- The gripping surface of a driven roller that feeds insulated wire, 2.1 to 4.1 thick.
- Datum: the common axis of the guide tubes before and after the roller.
- The roller's axis lies 16.5 to one side of it. Its hub is 23.96 across and 16 long.
- On the other side a sprung idler presses the wire against the tyre. With no wire, the idler's surface rests on the datum.
- Every wire must be gripped and must run within 0.6 of the datum.
- Rated torque 1.5 N m, with peaks of three times that; 600 rpm.
- It wears, and is replaced on the hub.
- 24 a year, indoors and dry.

The outside diameter follows from the two extreme wires. If the tyre's surface stops a distance g short of the tubes' axis, a wire of thickness d runs d/2 - g off that axis. The 4.1 mm wire needs g of at least 1.45, the 2.1 mm wire at most 1.65. A 30 mm tyre gives 1.5, and the wires run 0.55 and 0.45 off. About 0.15 mm of wear uses up the allowance.

Polyurethane grips insulation without marking it and resists abrasion. A plain ring can be cut from tube, so no mould is needed. But bought tube varies by some tenths, and the 4.1 mm wire leaves only 0.05 mm on the tyre's radius. So the ring is cut from tube with a thicker wall, bored to 24 mm, and ground to 30 +0/-0.1 mm on an arbor of the hub's size. At the lower limit, 0.10 mm is left for wear.

The bore is 24 mm, which slips over the hub with room for adhesive, and the wall is 3 mm. The tyre covers the hub's whole 16 mm. At 1.5 N m the bond sees 125 N on 1,206 mm², only 0.1 N/mm², and about 0.3 N/mm² at the peaks.

The model, in CadQuery:

```python
"""Roller tyre. Its own axis is z, and one end lies on z = 0. The guide tubes' axis passes square to it at z = 8, 16.5 to one side."""

import cadquery as cq

FEED_ROLLER_D = 30
FEED_ROLLER_W = 16
FEED_TYRE = 3
d = FEED_ROLLER_D
wall = FEED_TYRE
length = FEED_ROLLER_W

result = (
    cq.Workplane("XY")
    .circle(d / 2)
    .circle(d / 2 - wall)
    .extrude(length)
)
```
